Three hoses run along the side of a robot's sliding arm to a spray gun, held at three places 260 mm apart. They must come out by hand for cleaning.

- Hoses, by outside diameter and height from the arm's centre line: glaze 10 mm at +3, return 8 mm at -8, air 10 mm at -19. Their centres lie 7 mm out from the arm's face.
- The arm's face has two slots along it, at +15 and -15, with mouths 8.2 mm wide and lips 2.2 mm thick. A nut for one M5 screw can lie in either.
- Guide blocks pass just above and below the arm, so stay within 29 mm of its centre line.
- Glaze splashes, rinsing, constant motion.
- Yearly need: 90.

Hoses that come out by hand want open seats that snap. Each seat is a round channel 0.4 mm smaller than its hose, and the clip ends 9.5 mm from the arm, 2.5 mm past the hoses' centres. That leaves a mouth of 8.2 mm for a 10 mm hose and 5.7 mm for the 8 mm one, so the soft hose is squeezed in and stays.

One M5 screw in the upper slot holds the clip. A tongue 7.8 mm wide and 1.5 mm deep sits in the lower slot and keeps it from turning, which saves a second screw and nut.

The webs between hoses are 2.4 mm thick, and 2.2 mm remains behind the larger ones. The clip is 14 mm wide and 50 mm tall, from -27 to +23.

PA12 is tough and isn't harmed by water. Ninety a year don't pay for a mould, so it is sintered from powder.

The model, in CadQuery:

```python
"""Hose clip."""

import cadquery as cq

CLEAR = {3: 3.4, 4: 4.5, 5: 5.5, 6: 6.6, 8: 9, 10: 11}
SADDLE_GRIP = 0.4
ARM_SLOT_Z = 15
HOSE_CLIP = (14, 9.5, (-27, 23))
HOSE_OUT = 7
GLAZE_HOSE, RETURN_HOSE, AIR_HOSE = 10, 8, 10  # outside; each has a wall of 1
HOSE_WAYS = {"glaze": (3, GLAZE_HOSE), "return": (-8, RETURN_HOSE), "air": (-19, AIR_HOSE)}  # height in the clips, and diameter


def make_hose_clip():
    """x along the arm, y up from its centre line, z out from its far face. The hoses are pushed in from outside; a tongue in the lower slot keeps the clip from turning."""
    width, height, ends = HOSE_CLIP
    tongue = cq.Workplane("XY", origin=(0, -ARM_SLOT_Z, -1.5)).box(width, 2 * 3.9, 1.5, centered=(True, True, False))
    clip = (
        cq.Workplane("XY", origin=(0, ends[0], 0))
        .box(width, ends[1] - ends[0], height, centered=(True, False, False))
        .union(tongue)
        .faces(">Z")
        .workplane(origin=(0, ARM_SLOT_Z, 0))
        .hole(CLEAR[5])
    )
    for y, d in HOSE_WAYS.values():
        hose = cq.Workplane("YZ", origin=(-width / 2, y, HOSE_OUT)).circle((d - SADDLE_GRIP) / 2).extrude(width)
        clip = clip.cut(hose)
    return clip


result = make_hose_clip()
```
